We need half of a desktop router's work table; two lie side by side to make it 320 mm wide and 530 mm long. Each half rests on two cross members, 15 mm wide, flush with its front and rear ends, and nothing supports it over the 500 mm between them. Measured from the middle of its front edge, the members have M4 threads at x -50, 0 and 50, at y 7.5 and 522.5. A moving plate passes 3 mm below the members' top level. The spindle's nut comes down to 28.5 mm above that level.

Users clamp work anywhere along the table with DIN 6923 M6 flange nuts, which must not turn. One half may have to carry 15 kg of work plus 50 N from the cutter. Expect dust and chips. Quantity: 6,000 a year.

The table needs clamping slots along its whole length and stiffness over a free 500 mm, so a hollow 6063 extrusion fits: 160 x 15 mm with 2 mm skins. It leaves 13.5 mm under the spindle's nut.

Three T-slots run over the members' threads. Each is 10.4 mm wide at the nut's hexagon, which stops it turning, and 14.5 mm at the flange, which pulls up under 2.6 mm lips. The mouth is 7.6 mm, so an M4 cap head, 7 mm across, drops through it and clamps the 2 mm slot floor. No screw stands above the table, and none below it, where the moving plate passes.

The skins alone give about 25,000 mm⁴. With 200 N at mid-span the sag is 200 x 500³ / (48 x 69,000 x 25,000) = 0.3 mm, which is acceptable for light work. After extrusion, sawing and six 4.5 mm holes complete the shape. An open slot runs along each long edge.

The part in build123d (millimetres):

```python
"""Bed plank."""

import math
from typing import NamedTuple
from build123d import *

MEMBER_T = 15
BED_L, PLANK_W, BED_T, BED_WALL, SLOT_PITCH = 530, 160, 15, 2, 50
SLOT_MOUTH, SLOT_STEPS = 7.6, ((10.4, 6, 9), (14.5, 9, 12.4))  # width, floor and roof for the hexagon and the flange of a DIN 6923 M6 nut
PITCH = {3: 0.5, 4: 0.7, 5: 0.8, 6: 1, 8: 1.25}
CLEAR = {3: 3.4, 4: 4.5, 5: 5.5, 6: 6.6, 8: 9}
LEAD_IN = 0.4
UP = (0, 0, 1)
ON, UNDER = (Align.CENTER, Align.CENTER, Align.MIN), (Align.CENTER, Align.CENTER, Align.MAX)
CUT, SIDES = Mode.SUBTRACT, (-1, 1)


class Holes(NamedTuple):
    """Like holes that start at spots and run along way. A tapped or bored hole is blind unless it goes through."""

    name: str
    way: tuple
    spots: list
    d: float
    depth: float
    kind: str = "drill"  # drill, ream, tap, bore (H7) or pocket
    through: bool = False
    counterbore: tuple = ()
    sink: float = 0
    follows: bool = False  # a hole that is there already

    @property
    def core(self):
        """Size and depth of the tap drill."""
        return self.d - PITCH[self.d], self.depth + 3 * PITCH[self.d]

    @property
    def mouth(self):
        return self.sink or (self.d + 2 * LEAD_IN if self.kind in ("bore", "pocket") else 0)


def cut_holes(table):
    for h in table:
        with Locations([Plane(spot, z_dir=-Vector(h.way)) for spot in h.spots]):
            if h.counterbore:
                CounterBoreHole(h.d / 2, h.counterbore[0] / 2, h.counterbore[1], h.depth)
            else:
                Cylinder(h.d / 2, h.depth, align=UNDER, mode=CUT)
            if h.mouth:
                Cone(h.d / 2, h.mouth / 2, (h.mouth - h.d) / 2, align=UNDER, mode=CUT)
            if h.kind == "bore" and h.through:
                with Locations((0, 0, -h.depth)):
                    Cone(h.mouth / 2, h.d / 2, LEAD_IN, align=ON, mode=CUT)
            if h.kind == "ream":  # the drill's point
                with Locations((0, 0, -h.depth)):
                    Cone(0, h.d / 2, 0.3 * h.d, align=UNDER, mode=CUT)
            if h.kind == "tap" and not h.through:
                Cylinder(h.core[0] / 2, h.core[1], align=UNDER, mode=CUT)


def outline(*points):
    """A face through corners (x, y) or (x, y, radius)."""
    with BuildSketch() as face:
        Polygon(*[p[:2] for p in points], align=None)
        for radius in sorted({p[2] for p in points if len(p) > 2}):
            corners = [p[:2] for p in points if p[2:] == (radius,)]
            fillet([v for v in face.vertices() if any(math.dist((v.X, v.Y), c) < 1e-6 for c in corners)], radius)
    return face.sketch


def symmetric(*half):
    """An outline from its right half."""
    return outline(*half, *[(-p[0], *p[1:]) for p in reversed(half)])


def extruded(section, axis, start, end, mode=Mode.ADD):
    """Extrudes a section drawn in (y, z), (x, z) or (x, y) along X, Y or Z."""
    plane, way = {"X": (Plane.YZ, 1), "Y": (Plane.XZ, -1), "Z": (Plane.XY, 1)}[axis]
    extrude(plane.offset(way * start) * section, way * (end - start), dir=plane.z_dir, mode=mode)


def plank_section():
    top = BED_T - BED_WALL
    with BuildSketch() as section:
        RectangleRounded(PLANK_W, BED_T, 0.8, align=(Align.CENTER, Align.MIN))
        for width, floor, roof in ((SLOT_MOUTH, BED_WALL, BED_T), *SLOT_STEPS):  # T-slots for DIN 6923 M6 flange nuts, flange up
            with Locations((0, floor)), GridLocations(SLOT_PITCH, 0, 3, 1):
                Rectangle(width, roof - floor, align=(Align.CENTER, Align.MIN), mode=CUT)
        for s in SIDES:
            with GridLocations(SLOT_PITCH, 0, 2, 1):
                add(outline((s, BED_WALL), (s * 17, BED_WALL), (s * 17, 6), (s * 14.5, 9.5), (s * 14.5, top), (s, top)), mode=CUT)
            with Locations((s * 64.5, 0)):
                add(symmetric((3.5, BED_WALL), (3.5, 3), (5.5, 3), (5.5, 7), (3.5, 9), (3.5, top)), mode=CUT)
            with Locations((s * (PLANK_W / 2 - 5), BED_T / 2)):  # edge slot
                Rectangle(6, BED_T - 2 * BED_WALL, mode=CUT)
            with Locations((s * PLANK_W / 2, BED_T / 2)):
                Rectangle(6, 6.5, mode=CUT)
    return section.sketch


MEMBER_Y = (MEMBER_T / 2, BED_L - MEMBER_T / 2)
PLANK_HOLES = [Holes("bed screws", UP, [(k * SLOT_PITCH, y, 0) for k in (-1, 0, 1) for y in MEMBER_Y], CLEAR[4], BED_WALL)]

with BuildPart() as piece:
    extruded(plank_section(), "Y", 0, BED_L)
    cut_holes(PLANK_HOLES)

result = piece.part
```
